In the side of a camera head, a small motor pans the camera through an intermediate gear. That gear is your part, 150 a year.

Heights count from the floor of the gear room; a flat lid closes it at 8.5. A hardened 5 mm pin stands 8 high. The motor's brass pinion has 17 teeth, module 0.8, from 0.2 to 4.7 high, with its axis 25.6 from the pin. The camera's wheel is stainless, 47 teeth, from 0.5 to 4.5 high, 37.6 from the pin on the opposite side. The room's wall is 20.5 from the pin.

The camera swings ±90° at 40° a second and takes 0.9 N m at most. The room is sealed, dry and greased once. There is no place for a circlip, so the gear has to stay put between floor and lid.

The centre distances and module leave one tooth count: 2 × 25.6 / 0.8 − 17 = 47. The tip diameter is then 39.2, which clears the wall by 0.9.

I make it of phosphor bronze so that the gear is its own bearing on the hardened pin, and so that stainless teeth don't run on stainless. The camera's 0.9 N m gives 48 N at a tooth. The two meshes lie on opposite sides of the pin and their forces add, to 96 N. Over about 5 × 7 mm of contact, less the chamfers, that is 2.7 MPa, easy for greased bronze at 7 rpm.

The hub does the job of the missing circlip. The piece is 8.1 long in a room of 8.5, so floor and lid hold it with 0.4 of play. The 4 mm teeth start 0.4 from one end, level with both mating gears. Turned, reamed to 5.04 and hobbed.

The model, in build123d:

```python
"""Pan idler. Its end at z = 0 faces the floor of the gear room."""

import math
from build123d import *

HEAD_MODULE = 0.8
HEAD_TEETH = (17, 47)
HEAD_BACKLASH = 0.08
HEAD_FACE = 4
HEAD_WHEEL_L = 7
PAN_FLOOR = 41.5
GEAR_CHEEK_X = 50
Z = Vector(0, 0, 1)
CUT = Mode.SUBTRACT


def level(z):
    """Sketch plane (x, y); it extrudes upward."""
    return Plane.XY.offset(z)


def outline(*corners):
    """A face through the corners (u, v) or (u, v, radius)."""
    if sum(a[0] * b[1] - a[1] * b[0] for a, b in zip(corners, corners[1:] + corners[:1])) < 0:
        corners = corners[::-1]
    points, runs = [Vector(c[0], c[1]) for c in corners], []
    for k, corner in enumerate(corners):
        here, r = points[k], corner[2] if len(corner) > 2 else 0
        back, on = (points[k - 1] - here).normalized(), (points[(k + 1) % len(points)] - here).normalized()
        half = math.acos(max(-1, back.dot(on))) / 2
        runs.append([here + back * (r / math.tan(half)), here + (back + on).normalized() * (r / math.sin(half) - r), here + on * (r / math.tan(half))] if r else [here])
    edges = []
    for run, following in zip(runs, runs[1:] + runs[:1]):
        if len(run) == 3:
            edges.append(Edge.make_three_point_arc(*run))
        if (following[0] - run[-1]).length > 1e-6:
            edges.append(Edge.make_line(run[-1], following[0]))
    return Face(Wire(edges))


def disc(d, u=0, v=0):
    return Face(Wire.make_circle(d / 2, Plane((u, v, 0))))


def turned(profile):
    """The section of a turned piece from (radius, z) or (radius, z, corner radius)."""
    return Plane.XZ * outline(*profile)


def tooth_half(module, teeth, backlash, r):
    """Half of the angle that a 20 degree involute tooth takes at radius r."""
    involute = lambda a: math.tan(a) - a
    base = module * teeth / 2 * math.cos(math.radians(20))
    return (math.pi / 2 - backlash / module) / teeth + involute(math.radians(20)) - involute(math.acos(min(1, base / r)))


def gear_face(module, teeth, backlash):
    """A spur gear's outline, with a tooth on +x."""
    pitch = module * teeth / 2
    tip, root, foot = pitch + module, pitch - 1.25 * module, max(pitch * math.cos(math.radians(20)), pitch - 0.9 * module)
    half = lambda r: tooth_half(module, teeth, backlash, r)
    spot = lambda r, a: Vector(r * math.cos(a), r * math.sin(a))
    edges, fillet_end = [], half(foot) + 0.17 * module / root
    for k in range(teeth):
        a, b = k * math.tau / teeth, (k + 1) * math.tau / teeth
        flank = lambda way: [spot(r, a + way * half(r)) for r in (foot, pitch, tip)]
        edges += [Edge.make_line(spot(root, a - fillet_end), flank(-1)[0]), Edge.make_three_point_arc(*flank(-1)), Edge.make_line(flank(-1)[2], flank(1)[2]),
                  Edge.make_three_point_arc(*flank(1)[::-1]), Edge.make_line(flank(1)[0], spot(root, a + fillet_end)), Edge.make_line(spot(root, a + fillet_end), spot(root, b - fillet_end))]
    return Face(Wire(edges))


def cut_teeth(module, teeth, backlash, z0, z1):
    """Cuts the gaps of a spur gear into a blank."""
    gaps = Face(disc(module * (teeth + 4)).outer_wire(), [gear_face(module, teeth, backlash).outer_wire()])
    extrude(level(z0) * gaps, z1 - z0, dir=Z, mode=CUT)


def gear_blank(bore, tip, hub, z0, z1, length, root=0):
    """A gear's blank: teeth from z0 to z1, a hub to each end; root is the gusset at the far hub's foot."""
    a, b, c = bore / 2, hub / 2, tip / 2
    return [(a + 0.3, 0), *[(b, 0), (b, z0)] * (z0 > 0), (c, z0), (c, z1), *[(b + root, z1), *[(b, z1 + root)] * (root > 0), (b, length)] * (z1 < length), (a + 0.3, length), (a, length - 0.3), (a, 0.3)]


PAN_IDLER_BLANK = gear_blank(5.04, HEAD_MODULE * (HEAD_TEETH[1] + 2), 10, 0.4, 0.4 + HEAD_FACE, GEAR_CHEEK_X - PAN_FLOOR - 0.4)

with BuildPart() as idler:
    revolve(turned(PAN_IDLER_BLANK))
    cut_teeth(HEAD_MODULE, HEAD_TEETH[1], HEAD_BACKLASH, 0, HEAD_WHEEL_L)

result = idler.part
```
